Between the inner rings of two back-to-back angular contact bearings sits a ring that sets their preload. The outer rings are parted by a steel web, nominally 2 mm thick and measured on each set, and the inner rings must stand apart by the same amount within 0.002 mm. The ring turns with a Ø40 shaft inside the web's Ø48.5 bore, and a nut clamps it between ring faces that reach from Ø40 to Ø44.2. It runs at up to 1,700 rpm in grease, and each of the 1,000 sets built a year needs one.

Width is the only size that matters here, so everything else is kept easy. The ring is parted from C45 tube, and both faces are then ground to the measured web of its own set, within 0.002 mm. Holding every web and every spacer to an absolute size that close would be harder than matching pairs. Steel also grows with warmth as the web and the rings do, so the match holds.

The bore is Ø40.08. It slides over the shaft freely, because the clamped faces hold the ring and it need not centre anything. The outside is Ø44, just inside the Ø44.2 faces, so the ring bears on nearly their full width and does not stand out toward the balls. That leaves 2.25 mm to the fixed web all round. The finished ring is oiled against rust, as a coating would change its width.

CAD program (CadQuery, mm):

```python
"""Preload spacer."""

import cadquery as cq

LARGE_FIT = 0.08
BEARING_D = 40
BEARING_B = 7
BEARING_TOP = 61.5
SPACER_D, SPACER_L = 44, 2  # ground to the measured width of its cartridge's ground web, within 0.002, which gives the pair its preload
UPPER_Z = BEARING_TOP - BEARING_B
LOWER_TOP = UPPER_Z - SPACER_L
SPACER_BORE = BEARING_D + LARGE_FIT

spacer = (
    cq.Workplane("XY", origin=(0, 0, LOWER_TOP))
    .circle(SPACER_D / 2)
    .circle(SPACER_BORE / 2)
    .extrude(SPACER_L)
)

result = spacer
```
